A battery pack of about 460 kg slides some 2 m along two level strips into an underwater vehicle, and is bolted there at both ends. Your part supports one end of the pack and takes its bolts.

Take the middle of the pack's end face as datum. The strips run lengthwise, each 60 mm wide, with their outer edges 117 mm from the centreline. They have 13.5 mm holes, 85 mm from the centreline and 22 mm beyond the end face. The pack's bottom is flat 4 mm aluminium sheet, 344 mm wide, with a 15 mm end wall set against its end, flush with it underneath.

In a rough lift the load doubles, to 4.5 kN at each end. Sea water. We make eight a year.

Only the feet should touch the strips, so that the thin bottom of the pack is not dragged along them. A flat 10 mm plate does that and also takes the bolts. It is laser-cut from 5052-H32, holes included, and welded under the pack.

It is 234 mm wide, exactly across both strips, and 160 mm long. Of that, 108 mm lies under the pack, so the 15 mm end wall stands on the plate and passes its load down to the strips. The other 52 mm sticks out and carries two 13.5 mm holes for M12 bolts.

The holes lie 22 mm from the end face. An M12 head is 10.4 mm from its centre to its corners, so it clears the wall by more than 11 mm. Beyond each hole 23 mm of plate remains to the outer edge.

CAD program (CadQuery, mm):

```python
"""Tub foot. The origin is midway between the bolt holes, on the plate's underside, 22 mm beyond the pack's end face; x runs across the pack, y away from it and z up."""

import cadquery as cq

SIDES = (-1, 1)  # either side of the pack's centreline
CLEAR = {3: 3.4, 4: 4.5, 5: 5.5, 6: 6.6, 8: 9, 10: 11, 12: 13.5, 16: 17.5}

PACK_BOLT_Y = 85
SHELF_WEB = PACK_BOLT_Y + 32
BRACKET_T = 10

piece = (
    cq.Workplane("XY", origin=(0, -130, 0))
    .box(2 * SHELF_WEB, 130 + 30, BRACKET_T, centered=(True, False, False))
    .edges("|Z")
    .fillet(10)
    .faces(">Z")
    .workplane(origin=(0, 0, 0))
    .pushPoints([(side * PACK_BOLT_Y, 0) for side in SIDES])
    .hole(CLEAR[12])
)

result = piece
```
